A lifting screw hangs in a ball bearing at the top of a post. When the lift strikes the ground, the screw pushes the bearing upward with up to 5 kN. Design the piece that holds its outer ring down.

Datum: the top face of the post's cap. The bearing lies in a 40.02 mm bore, and its upper face is 2.5 mm below the datum. Its outer ring is 40 mm across; inside 34 mm there are seals and turning parts. A 28 mm nut turns with the screw and reaches 4.5 mm above the datum. The motor's tubular foot is screwed down on the cap. It has a recess, 54 mm wide and 4 mm deep, with a 50 mm bore above, and it must be centred on the screw. We build four lifts.

The motor's foot can do the clamping, so this is a loose stepped ring without screws, turned from S355 tube and zinc plated.

The lower step, 39.94 mm across, enters the bearing's bore and presses on the outer ring alone. The 35 mm hole stays clear of the seals and leaves 3.5 mm round the turning nut. The upper step, 53.92 mm across, fills the foot's recess. Both steps fit within 0.08 mm, so the ring also centres the foot, and with it the motor, on the screw.

The lower step is 2.7 mm long for a depth of 2.5 mm. The flange therefore stands 0.2 mm off the cap, or 0.08 mm with the narrowest bearing, so that it does not come to rest on it instead of the bearing. A bore more than 0.08 mm too deep could still let it do so, and the bearing would be loose although the foot's gap looked right. Before its top is faced, each ring is therefore laid on its bearing, and a 0.05 mm feeler must pass under the flange all round; if it does not, the underside of the flange is faced until it does.

The flange is turned 4.1 mm thick, which makes the ring 6.8 mm high for a room of 2.5 + 4 = 6.5 mm. A ring of 6.5 mm would not be clamped, and as a bearing may be 0.12 mm under its nominal width, its outer ring could be loose by as much. After plating, the top of each ring is faced to suit its own lift, until the foot stands 0.02 to 0.04 mm off the cap before its screws are tightened; a larger gap would overstress the ring. The gap is measured without the O-ring under the foot. The narrowest bearing and the widest gap take 0.12 + 0.04 = 0.16 mm of the spare 0.3 mm, and 0.14 mm is left for errors in the depths of bore and recess. The faced edges are chamfered again, and every bare face is greased.

The flange, about 3.8 mm thick once it is faced, carries 5 kN from the bearing to the foot over about 7.2 mm. That twists the ring with 5 × 7.2 / 2π = 5.7 N m and stresses it to about 250 MPa, under the yield of S355.

The part in build123d (millimetres):

```python
"""Bearing retainer. The motor's foot presses it onto the outer ring of the screw's bearing, and is centred by it."""

from build123d import *

THRUST_D = 40
THRUST_T = 17.5
THRUST_SINK = 20
THRUST_LEDGE_D = 35
RETAINER_D = 54
RETAINER_T = 4
RETAINER_SPARE = 0.3  # faced off to suit each lift, until the foot stands 0.02 to 0.04 off the cap before it is screwed down
BEARING_RETAINER = [(THRUST_LEDGE_D / 2, THRUST_T - THRUST_SINK, 0.3), (THRUST_D / 2 - 0.03, THRUST_T - THRUST_SINK, 0.5), (THRUST_D / 2 - 0.03, 0.2), (RETAINER_D / 2 - 0.04, 0.2, 0.3),
                    (RETAINER_D / 2 - 0.04, RETAINER_T + RETAINER_SPARE, 0.5), (THRUST_LEDGE_D / 2, RETAINER_T + RETAINER_SPARE, 0.3)]


def corners(profile):
    """The points of a half section with its chamfers cut."""
    points = []
    for before, point, after in zip(profile[-1:] + profile, profile, profile[1:] + profile[:1]):
        here = Vector(*point[:2])
        ends = [here + (Vector(*other[:2]) - here).normalized() * point[2] for other in (before, after)] if len(point) > 2 else [here]
        points += [(end.X, end.Y) for end in ends]
    return points


def half_section(profile):
    with BuildSketch(Plane.XZ) as section:
        Polygon(*corners(profile), align=None)
    return section.sketch


def stub(diameter, length, at, along, mode=Mode.ADD):
    with Locations(Plane(at, z_dir=along)):
        Cylinder(diameter / 2, length, align=(Align.CENTER, Align.CENTER, Align.MIN), mode=mode)


def drill(holes):
    for hole in holes:
        stub(hole.d, hole.depth, hole.at, hole.along, Mode.SUBTRACT)
        if hole.drilled:
            stub(hole.d - hole.pitch, hole.drilled, hole.at, hole.along, Mode.SUBTRACT)
        if hole.sunk:
            with Locations(Plane(hole.at, z_dir=hole.along)):
                Cone(hole.sunk / 2, 0, hole.sunk / 2, align=(Align.CENTER, Align.CENTER, Align.MIN), mode=Mode.SUBTRACT)


profile = BEARING_RETAINER
holes = ()

with BuildPart() as piece:
    revolve(half_section(profile), Axis.Z)
    drill(holes)

result = piece.part
```
